Three of these posts set the gap of an electromagnetic brake and guide its moving plate. Each stands in a 12.1 mm seat, 3 mm deep, in the magnet's face, on a 0.5 mm shim, and an M6 screw clamps the fixed end plate on to it with about 7 kN. Between magnet face and end plate there must be 18.1 mm: 17.8 mm of plate, disc and linings, and a 0.3 mm stroke. The moving plate slides along the post in a notch 12.3 mm wide and pushes sideways with up to 165 N. The yearly need is 15,000.

The length comes first: 18.1 mm of room, plus the 3 mm seat, less the 0.5 mm shim, is 20.6 mm. What matters is that the three of one brake agree, or the plates stand askew, so they are faced as a set. The shims then trim the gap.

A steel that carries flux would lead the magnet's field past its working gap and hold on to the sliding plate. Stainless 303 is practically non-magnetic, does not rust where the plate slides, and turns easily.

The post is a plain tube. At 12 mm outside it fits the seat closely and leaves 0.15 mm each side in the notch. The 6.4 mm bore clears the screw. With its outer edges chamfered by 0.3 mm, the end face keeps about 70 mm², so 7 kN presses it with 100 MPa. Tumbling smooths the edges for the sliding plate.

The part in CadQuery (millimetres):

```python
"""Brake spacer."""

import cadquery as cq

BRAKE_GAP = 0.3
ARMATURE_T = 7.8
DISC_T = 2
LINING_T = 4
SPACER_D = 12
SPACER_BORE = 6.4
SPACER_EDGE = 0.3
SPACER_SINK = 3
SHIM = (6, 12, 0.5)  # DIN 988, captive under the spacers; picked in steps of 0.1 to set the gap
BRAKE_ROOM = BRAKE_GAP + ARMATURE_T + DISC_T + 2 * LINING_T
SPACER_LENGTH = BRAKE_ROOM + SPACER_SINK - SHIM[2]

result = (
    cq.Workplane("XY")
    .circle(SPACER_D / 2)
    .extrude(SPACER_LENGTH)
    .edges("%CIRCLE")
    .chamfer(SPACER_EDGE)
    .faces(">Z")
    .workplane()
    .hole(SPACER_BORE)
)
```
